- Carries a signal lamp at the front left corner of a machine guard, clear of the roof.
- Datum: the guard's front face, the lamp's axis, and the level of the lamp's seat, which is 5 mm above the frame.
- Lamp: 70 mm base, 190 mm high, 0.3 kg, with its axis 30 mm in front of the face. Three M4 screws on a 54 mm circle; the cable leaves downward through a 12 mm grommet.
- Frame: 40 mm profile. An upright slot runs 18 mm left of the axis, and a level slot 25 mm below the seat, to the right of the upright. Both take M6 slot nuts.
- Right of the upright and under the level profile, from 45 mm below the seat, the front is open.
- A passer-by may knock the lamp's top with 50 N.
- 30 a year.

One bend does this job: a shelf for the lamp and a leg against the frame. I have it laser-cut from 3 mm stainless 304 and bent, which needs no tool of its own and no paint.

At the upper screw the knock makes 50 N x 215 mm = 10.8 N m. Across the 74 mm leg, less the screw's hole, that is about 106 MPa, roughly half of what the steel stands before it yields. The 3 mm also hold the M4 threads, so the lamp is screwed down from above without loose nuts.

The leg is 88 long and takes one M6 in each slot, at 67 and 25 mm below the seat. A nut can slide along its own slot, but the two slots lie at right angles, so together they keep the bracket from sliding up, down or sideways. Against turning, only the screws' grip holds it. A knock from the side makes 50 N x 257 mm = 12.9 N m about the point under the upper screw and level with the lower one. Tightened with 4 N m, each screw presses with about 3 kN; at a friction of 0.15 the two hold 450 N x 85 mm = 38 N m.

I cut the leg's lower right corner off at a slant, since it would only hang over the open front. The shelf has a 12 mm hole for the grommet under the lamp.

The shelf's two front corners stand 64 mm out from the guard, about 1.75 m above the floor, where square ones could cut a passer-by's face. So I round both to a radius of 10 mm, and have all edges deburred before the sheet is bent.

The part in build123d (millimetres):

```python
"""Tower bracket. Its origin lies on the post's face, at the top of the shelf and in line with the lamp."""

import math
from build123d import *

UP = (0, 0, 1)
DOWN = (0, 0, -1)
RIGHT = (1, 0, 0)
BACK = (0, 1, 0)
FRONT = (0, -1, 0)
CUT = Mode.SUBTRACT


def pair(half, middle=0):
    return (middle - half, middle + half)


def moved(points, x=0, y=0, z=0):
    return [(p[0] + x, p[1] + y, p[2] + z) for p in points]


def polar(radius, angle, z=0):
    return (radius * math.cos(math.radians(angle)), radius * math.sin(math.radians(angle)), z)


def circle(diameter, count, z, start=45):
    return [polar(diameter / 2, start + 360 * k / count, z) for k in range(count)]


PITCH = {3: 0.5, 4: 0.7, 5: 0.8, 6: 1, 8: 1.25, 10: 1.5, 12: 1.75, 16: 2}
CORE = {3: 2.5, 4: 3.3, 5: 4.2, 6: 5, 8: 6.8, 10: 8.5, 12: 10.2, 16: 14}
CLEARANCE = {3: 3.4, 4: 4.5, 5: 5.5, 6: 6.6, 8: 9, 10: 11, 12: 13.5}
COUNTERBORE = {3: 6.5, 4: 8, 5: 10, 6: 11, 8: 15, 10: 18, 12: 20}
DRILL_POINT = 140
WIDTH = 1250
PROFILE = 40
HALF = PROFILE / 2
ROOF = 1740
POST_X = WIDTH / 2 - HALF
TOP_RAIL_Z = ROOF - HALF
PANE_T = 5
POST_WAY_D = 12
TOWER_X = -587
TOWER_Y = -30
TOWER_CIRCLE = 54
BRACKET_T = 3
TOWER_SCREWS = [(-POST_X, ROOF - 62), (-562, TOP_RAIL_Z)]


def at(point, way=UP, across=None):
    """A place whose z points along way; on an upright face its y points up."""
    across = across or (RIGHT if abs(way[2]) > 0.9 else Vector(UP).cross(Vector(way)))
    return Plane(point, across, way).location


def outline(corners, plane=Plane.XY):
    """A sketch through corners (u, v) or (u, v, radius)."""
    with BuildSketch(plane) as sketch:
        Polygon(*[c[:2] for c in corners], align=None)
        for u, v, radius in (c for c in corners if len(c) == 3 and c[2]):
            fillet(sketch.vertices().sort_by_distance((u, v, 0))[0], radius)
    return sketch.sketch


def prism(corners, axis, span, mode=Mode.ADD):
    """Extrudes an outline along X (corners are y, z), Y (x, z) or Z (x, y)."""
    plane, way = {"X": (Plane.YZ.offset(span[0]), RIGHT), "Y": (Plane.XZ.offset(-span[0]), BACK), "Z": (Plane.XY.offset(span[0]), UP)}[axis]
    extrude(outline(corners, plane), span[1] - span[0], dir=way, mode=mode)


def rounds(diameter, points, way, length, mode=Mode.ADD):
    with Locations(*[at(p, way) for p in points]):
        Cylinder(diameter / 2, length, align=(Align.CENTER, Align.CENTER, Align.MIN), mode=mode)


def drill(diameter, points, way, depth):
    rounds(diameter, points, way, depth, CUT)


def clear(size, points, way, depth, sunk=0):
    """Clearance holes for a screw size, counterbored where sunk is given."""
    drill(CLEARANCE[size], points, way, depth)
    if sunk:
        drill(COUNTERBORE[size], points, way, sunk)


def blind_hole(diameter, points, way, depth, angle=DRILL_POINT):
    """Holes that end in the drill's point; depth is that of the full diameter."""
    drill(diameter, points, way, depth)
    with Locations(*[at(p, way) * Pos(0, 0, depth) for p in points]):
        Cone(diameter / 2, 0, diameter / 2 / math.tan(math.radians(angle / 2)), align=(Align.CENTER, Align.CENTER, Align.MIN), mode=CUT)


def tap(size, points, way, depth, blind=True):
    """Tapped holes; a blind one is drilled three pitches deeper."""
    drill(size, points, way, depth)
    if blind:
        blind_hole(CORE[size], points, way, depth + 3 * PITCH[size])


def folded(path, thickness, axis, span):
    """Sheet with square bends of one thickness inside radius; the metal lies left of the path."""
    ways = [(Vector(b) - Vector(a)).normalized() for a, b in zip(path, path[1:])]
    near, far = [], []
    for point, before, after in zip(path, [ways[0], *ways], [*ways, ways[-1]]):
        turn = round(before.cross(after).Z)
        other = Vector(point) + Vector(UP).cross(before + after if turn else before) * thickness
        near.append((*point, thickness * {1: 2, -1: 1, 0: 0}[turn]))
        far.append((other.X, other.Y, thickness * {1: 1, -1: 2, 0: 0}[turn]))
    prism(near + far[::-1], axis, span)


with BuildPart() as piece:
    folded([(0, -88), (0, 0), (TOWER_Y - 34, 0)], BRACKET_T, "X", pair(37))
    fillet(piece.edges().filter_by(Axis.Z).group_by(Axis.Y)[0], 10)  # the shelf's front corners are at face height; all edges are deburred
    prism([(4, -88), (37, -88), (37, -42)], "Y", (-BRACKET_T, 0), CUT)
    clear(6, [(x - TOWER_X, 0, z - ROOF - PANE_T) for x, z in TOWER_SCREWS], FRONT, BRACKET_T)
    drill(POST_WAY_D, [(0, TOWER_Y, 0)], DOWN, BRACKET_T)
    tap(4, moved(circle(TOWER_CIRCLE, 3, 0, 30), y=TOWER_Y), DOWN, BRACKET_T, False)

result = piece.part
```
